Background: in a spring-loaded drawbar, the spring sits round a plunger inside a tube. This part on the plunger's inner end takes the spring's push and keeps that end centred. Zero is the face under the spring.

What it meets:

- plunger: 7.92 mm stainless steel with a shoulder at zero, then an M6 x 1 thread, 7 mm long with its relief;
- spring: 16.3 mm outside, 10.3 mm inside, 402 N at rest and 602 N at most;
- tube: stainless steel, 17 mm bore;
- a fixed plug in the tube, 11 mm behind zero. The part may move 3 mm toward it as joints wear.

It must be screwed on against the compressed spring with an ordinary tool. It slides a few millimetres at a time, in food-grade grease, sealed from the wash. Need: 1,200 a year.

It slides in a stainless tube and screws onto a stainless plunger, and stainless on stainless galls. Brass doesn't, and it cuts fast. The tube is sealed, so brass never meets the cleaners. It is turned and tapped from bar.

The outside is 16.6 mm: 0.2 mm free on each side in the tube, and wide enough to carry the spring's 16.3 mm. The length is 7 mm. With 3 mm of wear travel that leaves 1 mm before the plug behind it.

The M6 x 1 thread runs right through, and the front face stops on the plunger's shoulder, which sets the spring's length. About 5 mm of thread engage past the relief. At 602 N the shear is 602/(π × 5.5 × 5/2) = 14 MPa.

The front 3.5 mm stay fully round as the guiding land. The rear 3.5 mm have two flats, 14 mm across, so a spanner can run it home against the spring.

CAD program (build123d, mm):

```python
"""Tie piston. The plunger's second guide; its flats take a spanner.

The face under the spring, the brief's zero, lies at z = 41 here and looks up; the flats are below it.
"""

from types import SimpleNamespace
from build123d import *

ON_BASE = (Align.CENTER, Align.CENTER, Align.MIN)
ROD_SPAN = 165
TIE_D = 20
TIE_WALL = 1.5
FORK_L = 25
TIE_BORE, TIE_WEAR = TIE_D - 2 * TIE_WALL, 3
TIE_SPRING = SimpleNamespace(wire=3, outer=16.3, coils=18, free=100, fitted=76)  # 16.7 N/mm
PLUNGER_HEAD = 7
PLUNGER_THREAD = 6
TIE_GLAND_HEAD = 4
TIE_GLAND_L = 9
TIE_END = ROD_SPAN - FORK_L - PLUNGER_HEAD - TIE_WEAR - TIE_GLAND_HEAD  # of the tube
PISTON_D, PISTON_L, PISTON_LAND, PISTON_FLATS = TIE_BORE - 0.4, 7, 3.5, 14
PISTON_Z = TIE_END - TIE_GLAND_L - TIE_SPRING.fitted  # its face under the spring, which stops on the plunger's shoulder


def profile(*corners):
    """Half section of a round piece from (diameter, z); a third number rounds that corner, or chamfers it if negative."""
    with BuildSketch() as half:
        Polygon(*[(c[0] / 2, c[1]) for c in corners], align=None)
        for d, z, size in (c for c in corners if len(c) == 3):
            corner = half.vertices().sort_by_distance((d / 2, z, 0))[0]
            fillet(corner, size) if size > 0 else chamfer(corner, -size)
    return Plane.XZ * half.sketch


def flats(across, low, high):
    with Locations(*[(0, s * (across / 2 + 10), low) for s in (1, -1)]):
        Box(3 * across, 20, high - low, align=ON_BASE, mode=Mode.SUBTRACT)


back = PISTON_Z - PISTON_L
with BuildPart() as part:
    revolve(profile((PLUNGER_THREAD, back), (PISTON_D, back, -0.5), (PISTON_D, PISTON_Z, -0.5), (PLUNGER_THREAD, PISTON_Z)), Axis.Z)
    flats(PISTON_FLATS, back, PISTON_Z - PISTON_LAND)

result = part.part
```
